- The counterweight of a robot's lift is a stack of steel plates, 280 × 180 mm, that runs inside the column. This part closes the stack at top and bottom, and adds to its weight.
- Datum: the stack's upright axis; x across the column.
- Two M16 tie rods at x = ±85, y = 0 clamp the stack.
- Top end: two chain bolts M12 at x = ±18, y = 0, screwed in 18 mm. Together they lift 119 kg at up to 2.5 m/s².
- Both ends: a sliding shoe to each side, held by M6 screws at x = ±122, y = ±12, which go in 12 mm.
- A crane lowers the stack in from above. A head plate, 220 mm wide about the axis, covers the middle.
- 240 a year.

This plate is ballast as well as a fitting, so I give it the stack's own outline, 280 × 180 mm, and cut it from 20 mm S235. That thickness gives the chain bolts their full 18 mm of thread. The tie rods pass through 17.5 mm holes.

The chains pull at 18 mm and the rest of the stack hangs at 85 mm from the axis. With 119 × 12.31 = 1,465 N in all, that bends the plate by 733 N × 67 mm = 49 N m, or about 4 MPa across the chain threads.

Two M10 threads take eye bolts. They lie at (-122, -60) and (122, 60), outside the head plate's 110 mm half width, and diagonally, so the stack hangs level. An M12 eye bolt to DIN 580 wouldn't seat: its shank is 20.5 mm long, and would meet the next plate of the stack 0.5 mm before the collar is down. M10 eye bolts go in 17 mm, and carry 170 kg each with the sling at 45°, against 60 kg here. All threads go right through, and the pattern is the same after half a turn, so one plate serves both ends.

The part in OpenSCAD (millimetres):

```openscad
// Weight end plate.

$fn = 96;

CLEAR_M16 = 17.5;
CHAIN_X = 18;
WEIGHT = [280, 180];
WEIGHT_R = 10;
WEIGHT_T = 20;
WEIGHT_TIES = [[-85, 0], [85, 0]];
WEIGHT_EYES = [[-122, -60], [122, 60]];  // M10 threads for eye bolts, which a crane reaches past the head plate; an M12 shank is longer than the plate is thick
SHOE_X = 108;
SHOE_HOLES = [[14, -12], [14, 12]];
SHOE_TAPS = [for (side = [-1, 1], p = SHOE_HOLES) [side * (SHOE_X + p[0]), p[1]]];
CHAIN_TAPS = [[-CHAIN_X, 0], [CHAIN_X, 0]];
eps = 0.1;

// Through holes along z.
module holes(spots, d) {
    for (p = spots)
        translate([p[0], p[1], -eps])
            cylinder(d = d, h = WEIGHT_T + 2 * eps);
}

module weight_slab() {
    difference() {
        linear_extrude(WEIGHT_T)
            offset(r = WEIGHT_R)
                square([WEIGHT[0] - 2 * WEIGHT_R, WEIGHT[1] - 2 * WEIGHT_R], center = true);
        holes(WEIGHT_TIES, CLEAR_M16);
    }
}

difference() {
    weight_slab();
    holes(SHOE_TAPS, 6);
    holes(CHAIN_TAPS, 12);
    holes(WEIGHT_EYES, 10);
}
```
